Design the rear end piece of a detachable camera head: it closes the head's tube and plugs it into the robot. 200 a year; wet outside, up to 1.5 bar of gas inside.

The datum is the mating face. Going into the head, the tube, 45 mm outside, ends at 7 mm. Its bore is 38.8 to 13 mm, tapers to 38 at 14, and stays 38. Three M2.5 screws come through the tube at 11 mm. A ring nut's 2.2 mm lip, 39 mm bore, must pull on you between 4.5 mm and the tube's end; its M42 x 1 thread, 40.9 mm inside, must pass over you. An aluminium motor frame stands on your inner end at 18 mm with two legs, 23 mm apart, and needs a 3 mm pin in one of them, 15 off centre, against 1.5 N m.

The other way, the robot's socket has a 20 mm bore, 8 deep, and a 3 mm key pin, 15.5 off centre, standing 9 proud. You carry an M12 bulkhead connector with a flat, flange 16 x 1.5, and an M3 gas valve. The connector must stay sealed when unplugged.

Everything here is concentric and wet, so I turn it from 303 stainless. A 37.95 mm spigot with an O-ring seals in the tube's narrow bore. Behind it the body steps up to 38.75, so the O-ring passes the screw holes without touching them. The three M2.5 threads are blind and lie on the wet side of that seal, so they can't leak; they hold the 170 N that 1.5 bar puts on the plug.

A 40.7 mm flange, 4.5 thick, gives the ring nut its grip. The 19.95 mm nose, 7.5 long, has its own O-ring. The connector sits in a recess in the nose on a third O-ring, and a D-shaped hole sets its angle to the 9.5 mm deep hole for the key pin.

Opposite the key, the valve's head is sunk 2.5 mm and a 2 mm passage leads inside. The motor frame's pin carries 1.5 / 0.015 = 100 N.

The model, in CadQuery:

```python
"""Camera plug. The mating face lies at z = 62, and z points to the robot; NECK is the head's tube."""

import math

import cadquery as cq

PITCH = {2: 0.4, 2.5: 0.45, 3: 0.5, 4: 0.7, 5: 0.8, 6: 1}  # ISO 261 coarse
SINK = {2: 4.2, 2.5: 5, 3: 6, 4: 8, 5: 9.5, 6: 11}
POCKET = 0.75
PLAY, PRESS = 0.05, 0.02  # comes off every spigot; comes off a bore that grips a bought part
DOWEL_IN = 5
BOX_REAR = 94
NECK_D = 45
NECK_REAR = 55
NECK_BORE = 38
FRAME_PIN_R = 15
PLUG_FRONT, PLUG_SEAL_Y, PLUG_STEP_Y, PLUG_SCREW_Y, PLUG_STEP, PLUG_BORE, PLUG_FLOOR = 44, 46.5, 49, 51, 38.8, 24, 58
MATE_Y = 62
PLUG_NOSE = 20
NOSE_L = 7.5
KEY_PROUD = 9
CONNECTOR_D, CONNECTOR_FLAT, CONNECTOR_FLANGE, CONNECTOR_SEAL = 12, 4.8, (16, 1.5), 12.5
SOCKET_PCD = 31


def radial(d, z, *angles):
    """Places round a turned face: z points out of it."""
    ways = [cq.Vector(math.cos(math.radians(a)), math.sin(math.radians(a)), 0) for a in angles]
    return [cq.Plane(origin=w * (d / 2) + cq.Vector(0, 0, z), xDir=(0, 0, 1), normal=w) for w in ways]


def drill(body, places, d, depth):
    for place in places:
        body = body.cut(cq.Workplane(place).circle(d / 2).extrude(-depth))
    return body


def tap(body, places, m, depth):
    """A blind thread; its tap drill goes two pitches deeper."""
    body = drill(body, places, m, depth)
    return drill(body, places, m - PITCH[m], depth + 2 * PITCH[m])


def pin_hole(body, places, d, depth):
    """Reamed; its drill goes 1 deeper."""
    body = drill(body, places, d, depth)
    return drill(body, places, round(d - 0.2, 1), depth + 1)


def d_shape(d, flat_at, z=0):
    """A circle with a flat toward +x."""
    half = math.sqrt((d / 2) ** 2 - flat_at**2)
    return (
        cq.Workplane("XY", origin=(0, 0, z))
        .moveTo(flat_at, -half)
        .lineTo(flat_at, half)
        .threePointArc((-d / 2, 0), (flat_at, -half))
        .close()
    )


def section(points):
    """Half the section of a turned piece, from (diameter, z) or (diameter, z, chamfer)."""
    corner = [cq.Vector(p[0] / 2, p[1], 0) for p in points]
    outline = []
    for k, (p, c) in enumerate(zip(points, corner)):
        ways = corner[k - 1] - c, corner[(k + 1) % len(points)] - c
        outline += [c + w.normalized() * p[2] for w in ways] if len(p) > 2 else [c]
    return cq.Workplane("XZ").polyline([(c.x, c.y) for c in outline]).close()


def gland_groove(d, z, cord):
    """Section points of an O-ring's groove in a spigot, with z rising."""
    root, wide = d - 1.55 * cord, 4 * cord / 3
    return [(d, z - wide / 2), (root, z - wide / 2), (root, z + wide / 2), (d, z + wide / 2)]


CONNECTOR_HOLE = (CONNECTOR_D + 0.1, CONNECTOR_FLAT + PLAY)  # its flat clocks each half of the connector to the key pin
CONNECTOR_PILOT = 9.5
CONNECTOR_SEAT = CONNECTOR_FLANGE[0] + 0.4
NOSE_END = MATE_Y + NOSE_L
PLUG_SEAT = NOSE_END - CONNECTOR_FLANGE[1]
KEY_PIN = cq.Plane(origin=(-SOCKET_PCD / 2, 0, MATE_Y))
PLUG_SECTION = [(PLUG_BORE, PLUG_FRONT, 0.8), (NECK_BORE - PLAY, PLUG_FRONT, 0.6), *gland_groove(NECK_BORE - PLAY, PLUG_SEAL_Y, 1.5), (NECK_BORE - PLAY, PLUG_STEP_Y), (PLUG_STEP - PLAY, PLUG_STEP_Y + 0.4),
                (PLUG_STEP - PLAY, NECK_REAR + 2.5), (40.7, NECK_REAR + 2.5), (40.7, MATE_Y, 0.4), (PLUG_NOSE - PLAY, MATE_Y), *gland_groove(PLUG_NOSE - PLAY, MATE_Y + 3.8, 1.5), (PLUG_NOSE - PLAY, NOSE_END, 0.6),
                (CONNECTOR_SEAT, NOSE_END), (CONNECTOR_SEAT, PLUG_SEAT), (CONNECTOR_SEAL + 2, PLUG_SEAT), (CONNECTOR_SEAL + 2, PLUG_SEAT - POCKET), (CONNECTOR_PILOT, PLUG_SEAT - POCKET), (CONNECTOR_PILOT, PLUG_FLOOR), (PLUG_BORE, PLUG_FLOOR)]
PLUG_SCREWS = radial(NECK_D - PLAY, PLUG_SCREW_Y, 30, 150, 270)  # blind, and outside the plug's seal
FRAME_PIN = cq.Plane(origin=(0, FRAME_PIN_R, PLUG_FRONT), xDir=(1, 0, 0), normal=(0, 0, -1))
HEAD_PORT, PORT_SINK, PORT_D = cq.Plane(origin=(SOCKET_PCD / 2, 0, MATE_Y)), 2.5, 2  # its valve charges the whole head, which is one room

plug = section(PLUG_SECTION).revolve(360, (0, 0, 0), (0, 1, 0))
plug = plug.cut(d_shape(*CONNECTOR_HOLE, PLUG_FRONT).extrude(BOX_REAR))
plug = tap(plug, PLUG_SCREWS, 2.5, 6.8)
plug = drill(plug, [KEY_PIN], 3.1, KEY_PROUD + 0.5)
plug = pin_hole(plug, [FRAME_PIN], 3 - PRESS, DOWEL_IN)
plug = drill(plug, [HEAD_PORT], SINK[3], PORT_SINK)
plug = tap(plug, [HEAD_PORT], 3, PORT_SINK + 7)
plug = drill(plug, [HEAD_PORT], PORT_D, MATE_Y - PLUG_FRONT)

result = plug
```
